Behind the mast of a plastering robot sit its battery and drives, and this wall keeps mortar off them. It stands in a bay of the frame. Measure forward from the front faces of two cross tubes, sideways from the centre and up from the cabinet's lower edge. The bay's side posts have their inner faces 202 mm either side, and the frame ends 127 mm forward. M6 nuts sit in the cross tubes at heights 18 and 263, at the centre and 150 mm either side, and in the posts 107 mm forward at heights 53 and 228; their heads stand 1.5 mm proud. Cabinet sheets cover the frame's sides at height 284.5 and reach in to 199 mm from the centre. The mast and its carriage sway up to 165 mm either side and come within 30 mm of the cross tubes. It must come out for repairs. 200 a year.

Mortar gets in at seams, so back and both sides are one 1.5 mm DC01 sheet, laser cut and bent twice into a channel. It is powder coated and screwed in, not welded, so that it can come out.

Outside it measures 401 mm, which leaves 1.5 mm on each side for the nuts' heads. Inside, 398 mm remain for a mast that needs 330. The rear wall lies 1.5 to 3 mm in front of the cross tubes, well clear of the mast's 30 mm.

The sides run forward 125.5 mm and end level with the frame. The height is 284 mm, 0.5 mm under the cabinet's sheet, so that the cabinet can be lowered over it without catching.

Ten 7.5 mm holes for the M6 screws, six in the back and two in each side, allow for the welded frame's tolerance.

The model, in CadQuery:

```python
"""Bulkhead. The wall behind the mast, with both sides of its bay.

X points forward from the wall's rear face, 1.5 in front of the cross tubes; Z points up from the cabinet's lower edge.
The frame's places below are measured from the floor under the centre of the mast.
"""

import cadquery as cq

SKIN_HOLE = 7.5
SKIN_GAP = 1.5  # the height of the M6 nuts' heads, by which cabinet and bulkhead stand clear of the welded frame
TUBE = 40
SHEET = 1.5  # thickness, bent at an inner radius of the same size
CAB_W = 490
CAB_Z = 242
CAB_IN = CAB_W - 2 * SHEET
SIDE_Y = CAB_IN / 2 - SKIN_GAP - TUBE / 2
LOW_Z, HIGH_Z = 260, 505
POST_X = (-450, -125, 2)  # rear, middle and front posts
RAIL_END = POST_X[2] + TUBE / 2
CROSS_L = 2 * SIDE_Y - TUBE
FRAME_TOP = HIGH_Z + TUBE / 2
CHEEK_SCREW_Z = (295, 470)
BULKHEAD_X, BULKHEAD_SCREW_Y = POST_X[1] + TUBE / 2, (-150, 0, 150)

CHEEK_H = FRAME_TOP + SKIN_GAP + SHEET - CAB_Z

half, rear = CROSS_L / 2 - SKIN_GAP, BULKHEAD_X + SKIN_GAP
length, height = RAIL_END - rear, CHEEK_H - SHEET - 0.5

bay = (
    cq.Workplane("XY", origin=(SHEET, 0, 0))
    .box(length - SHEET, 2 * (half - SHEET), height, centered=(False, True, False))
    .edges("|Z and <X")
    .fillet(SHEET)
)
wall_holes = (
    cq.Workplane("YZ")
    .pushPoints([(y, z - CAB_Z) for y in BULKHEAD_SCREW_Y for z in (LOW_Z, HIGH_Z)])
    .circle(SKIN_HOLE / 2)
    .extrude(SHEET)
)
side_holes = (
    cq.Workplane("XZ")
    .pushPoints([(POST_X[2] - rear, z - CAB_Z) for z in CHEEK_SCREW_Z])
    .circle(SKIN_HOLE / 2)
    .extrude(half, both=True)
)

bulkhead = (
    cq.Workplane("XY")
    .box(length, 2 * half, height, centered=(False, True, False))
    .edges("|Z and <X")
    .fillet(2 * SHEET)
    .cut(bay)
    .cut(wall_holes)
    .cut(side_holes)
)

result = bulkhead
```
